- Frames a robot's drive wheel, closes the gap round the tyre, and covers the cut ends of the safety edges. 400 a year, left and right.
- Datum: the side cover's outer face, level with the axle; heights from the ground.
- Tyre: 126 mm, axle 63 mm up, moving 8.4 mm up and down, from 7 to 52 mm behind the face. It must come out sideways with the arch in place.
- Cover: round-topped opening of 75 mm radius about a height of 70; 2.3 mm screw holes 76 mm fore and aft, 101 up; upper edge 153 up, above which the body slopes inward.
- Steel rim: 1.5 mm proud of the face, from 76 mm outward, 21 to 43 up; M3 threads 107 mm out, 33 up.
- Safety edges: begin 141 mm fore and aft, 12.5 mm proud, 20 to 43 up.
- Takes scrapes from racks and trolleys.

At 400 a year a mould pays, provided one shape fits both sides. The arch is therefore the same fore and aft, and the left one turned round is the right one. It is painted ABS with walls of about 2.5 mm; only the plates round the rim screws are thicker, at 3.9 mm, and may show a slight sink.

The face stands 10 mm proud and its outer edge leans in by 30 degrees under a 4.5 mm rounding, from a radius of 95 mm at the cover. A steeper edge of 9 degrees would catch a trolley that rubs along the cover on its lower 6 mm, for at a friction coefficient of 0.3 to 0.5 the trolley slides off only from 17 to 27 degrees. The hollow behind the edge leans with it.

Feet at both ends stand 13.5 mm proud, 1 mm more than the safety edges whose ends they cap. A square step there would catch too, so the feet's outer ends have a 2 mm rounding, which leans 30 degrees where it leaves the safety edge. Toward the wheel the feet rise 3.5 mm above the face and 8 mm above the plates round the rim screws, more than that rounding covers, so these sides and the hollow behind them lean 30 degrees too.

A liner reaches 48 mm inward over most of the tyre's width. Its inner radius is at least 71 mm, which leaves about 7 mm over the raised tyre and 8 mm fore and aft, so the wheel still comes out.

Everything draws along the axle: the liner has 1 degree of draft and the back is hollow. A fully round top would stand 12 mm above the cover's upper edge, and the hollow would be open there by 9 mm, so dirt would fall in. The top is therefore cut off at a height of 153 mm at the cover, falling 1 degree outward as draft, with a 2.5 mm wall left under the cut. Four screws hold the arch, two into the cover and two into the rim, with their heads sunk.

The part in CadQuery (millimetres):

```python
"""Wheel arch. x = 0 lies on the side cover. The liner reaches in over the tyre; the feet cap the bumpers' ends."""

import math
import cadquery as cq

SIDES = (1, -1)
DRAFT = 0.0175  # 1 degree
BUMPER_Z = 20
SILL_Z = 43
CREASE_Z = 153  # the side cover's upper edge
BUMPER_OUT = 12.5
RIM_T = 3
SKIN_T = 1.5
RIM_OUT = RIM_T - SKIN_T
WELL_HALF = 76
ARCH_Z, ARCH_IN, ARCH_OUT, ARCH_PROUD, ARCH_FOOT = 70, 72, 95, 10, 141
ARCH_SCREW, FOOT_SCREW, ARCH_T, LINER = (76, 101), (107, 33), 2.5, 48
LEAN = 30  # degrees, so that a trolley slides off


def stud(start, d, length):
    """A moulded boss or bore, which widens by its draft along x."""
    return cq.Solid.makeCone(d / 2, d / 2 + DRAFT * length, length, cq.Vector(*start), cq.Vector(1, 0, 0))


def front_profile(points):
    """An outline seen from the front, extruded over the arch's whole width."""
    return cq.Workplane("XZ").polyline(points).close().extrude(100, both=True)


def arch(r, bottom, start, end, draft=1):
    """An arch from x = start to x = end, narrowing on the way."""
    way = math.copysign(1, end - start)
    return (
        cq.Workplane(cq.Plane((start, 0, 0), (0, way, 0), (way, 0, 0)))
        .moveTo(r, bottom)
        .lineTo(r, ARCH_Z)
        .threePointArc((0, ARCH_Z + r), (-r, ARCH_Z))
        .lineTo(-r, bottom)
        .close()
        .extrude(abs(end - start), taper=draft)
    )


def arch_foot(s, y0, y1, height, inset=0, draft=1):
    low, high = BUMPER_Z + inset, SILL_Z + 1.5 - inset
    return (
        cq.Workplane("YZ")
        .center(s * (y0 + y1) / 2, (low + high) / 2)
        .rect(y1 - y0 - 2 * inset, high - low)
        .extrude(height, taper=draft)
    )


def arch_top(inset=0):
    """From the front: what is cut off level with the side cover's upper edge, or so far under it."""
    top = CREASE_Z - inset
    return front_profile([(0, top), (20, top - 20 * DRAFT), (20, 200), (0, 200)])


def foot(s, inset=0):
    """A foot, or its hollow so far under the skin. It leans toward the wheel, and is rounded at the safety edge."""
    start, rise = 114 + inset / math.cos(math.radians(LEAN)), math.tan(math.radians(LEAN))
    lean = (
        cq.Workplane("XY")
        .polyline([(-1, s * (start - rise)), (20, s * (start + 20 * rise)), (20, s * 90), (-1, s * 90)])
        .close()
        .extrude(60)
    )
    form = arch_foot(s, 100, ARCH_FOOT, BUMPER_OUT + 1 - inset, inset, draft=1 if inset else 0.7).cut(lean)
    if not inset:
        form = form.faces(">X").edges(">Y" if s > 0 else "<Y").fillet(2)
    return form


def arch_hollow():
    hollow = (
        arch(ARCH_OUT - ARCH_T / math.cos(math.radians(LEAN)), 0, 0, ARCH_PROUD - ARCH_T, draft=LEAN)
        .cut(arch_top(ARCH_T))
        .cut(front_profile([(0, 0), (20, 0), (20, BUMPER_Z + 3.5), (0, BUMPER_Z + 3)]))
        .cut(arch(ARCH_IN + 3.5, -10, ARCH_PROUD, -1, draft=4))
    )
    for s in SIDES:
        hollow = hollow.cut(stud((-1, s * ARCH_SCREW[0], ARCH_SCREW[1]), 9, ARCH_PROUD))
        hollow = hollow.union(foot(s, ARCH_T))
    return hollow


piece = (
    arch(ARCH_OUT, 0, 0, ARCH_PROUD, draft=LEAN)
    .faces(">X")
    .edges("not <Z")
    .fillet(4.5)
    .cut(front_profile([(0, 0), (20, 0), (20, BUMPER_Z + 0.8), (0, BUMPER_Z + 0.3)]))
    .cut(arch_top())
)
for s in SIDES:
    rim = (
        cq.Workplane("XY")
        .box(RIM_OUT + 0.1, ARCH_FOOT - WELL_HALF + 0.3, SILL_Z + 0.2, centered=(False, True, False))
        .translate((0, s * (ARCH_FOOT + WELL_HALF - 0.3) / 2, 0))
    )
    piece = piece.union(arch_foot(s, 85, 120, 5.5)).union(foot(s)).cut(rim)

piece = (
    piece.cut(arch_hollow())
    .union(arch(ARCH_IN + ARCH_T, BUMPER_Z + 0.3, 0, -LINER))
    .cut(arch(ARCH_IN + 0.2, 0, ARCH_PROUD, -LINER - 1))
    .cut(arch(ARCH_IN + 2, 0, ARCH_PROUD, 5, draft=35))
)
for s in SIDES:
    for (y, z), d, head in ((ARCH_SCREW, 3.2, 6), (FOOT_SCREW, 4, 8.6)):
        piece = piece.cut(stud((0, s * y, z), d, 4)).cut(stud((4, s * y, z), head, 10))

result = piece
```
